Water must not enter a truck's body through its loudspeaker grilles. The speaker's plastic cone closes the slots in front of it; this part closes the others. Measure from the grille's centre, x toward the truck's side.

- Grille: 3 mm slots in a 2 mm painted steel sheet, the outermost on a radius of 38 mm.
- Speaker: centre at x = 3 mm, cone 50 mm across, rim 57 mm across. The rim is held against the sheet through this part, by glue.
- The sheet ends at x = -28 mm, at a welded seam.
- The sound must pass freely through the slots over the cone.
- Occasional drips; vibration from the speaker and the floor.
- One piece should serve the left and right grilles, which are turned by 180 degrees.
- 200 a year.

A flat ring does both jobs: it covers the outer slots and forms a gasket under the speaker's rim. EPDM stands water and takes up the unevenness of the painted sheet. The ring is laser cut from 1 mm sheet, which keeps the cone close to the slots and needs no tool.

The outside radius is 44 mm. The outer slots end at 39.5 mm, so 4.5 mm of rubber is left for glue around them. The hole is 50 mm, the size of the cone, and is centred 3 mm off the grille with the speaker. The rim therefore has 3.5 mm of rubber under it all round.

Toward the seam the ring is cut straight at x = -27 mm, 1 mm short of the sheet's edge. The shape is symmetrical about x, so the same piece fits both sides when turned round.

The model, in CadQuery:

```python
"""Grille seal. Closes the slots beside the speaker, whose plastic cone closes the rest."""

import math

import cadquery as cq

FRONT_HALF = 200
DECK_SEAM = 1
GRILLE_X = 228
SPEAKER_OFF, SPEAKER_CONE, SEAL_R, SEAL_T = 3, 50, 44, 1

flat_x = FRONT_HALF + DECK_SEAM - GRILLE_X
flat_y = math.sqrt(SEAL_R**2 - flat_x**2)

seal = (
    cq.Workplane("XY")
    .moveTo(flat_x, -flat_y)
    .threePointArc((SEAL_R, 0), (flat_x, flat_y))
    .close()
    .moveTo(SPEAKER_OFF, 0)
    .circle(SPEAKER_CONE / 2)
    .extrude(-SEAL_T)
)

result = seal
```
